- Seals the joint round a window between a fan motor's stator and its electronics, against dust and damp.
- Datum: the motor's axis.
- The window in the housing's floor is bounded by a straight side at x = -29, by y = ±22 and by an arc of 42.6 mm radius.
- The floor is flat out to 46.3 mm radius. Two pockets begin at y = ±27.4.
- A plastic plate faces the floor at 1.0 mm. It can't press hard, because it hangs on the stator; the gap may vary by 0.15 mm.
- The gasket must stay in place while the stator is lowered onto it out of sight.
- Air from -25 to +60 °C, near a hot winding.

The plate can't press hard, and the gap varies, so the seal has to be soft and work over a range. Closed-cell EPDM foam does both. At 1.5 mm thick it is squeezed by 33% in the nominal gap, and by 23 to 43% when the gap is 0.15 mm wider or narrower.

It is one closed ring, 3.3 mm wide, that follows the window. The outer arc then ends at 45.9 mm radius, inside the flat's 46.3 mm, and the sides at y = ±25.3 stay clear of the pockets. Much narrower would be hard to cut and handle, since a steel-rule die wants webs of about 3 mm.

The sheet is self-adhesive, so the ring is stuck to the floor first and can't shift under the stator.

The model, in build123d:

```python
"""Carrier gasket."""

from build123d import *

GASKET_T = 1.5
WINDOW_X, WINDOW_HALF, WINDOW_R, WINDOW_LAND = -29, 22, 42.6, 3.3


def window_plan(more=0):
    """The window in the housing's floor"""
    with BuildSketch() as window:
        Circle(WINDOW_R + more)
        with Locations((WINDOW_X + more, 0)):
            Rectangle(WINDOW_R, 2 * (WINDOW_HALF + more), align=(Align.MAX, Align.CENTER), mode=Mode.INTERSECT)
        fillet(window.vertices(), 1.5 + more)
    return window.sketch


with BuildPart() as gasket:
    with BuildSketch():
        add(window_plan(WINDOW_LAND))
        add(window_plan(), mode=Mode.SUBTRACT)
    extrude(amount=GASKET_T)

result = gasket.part
```
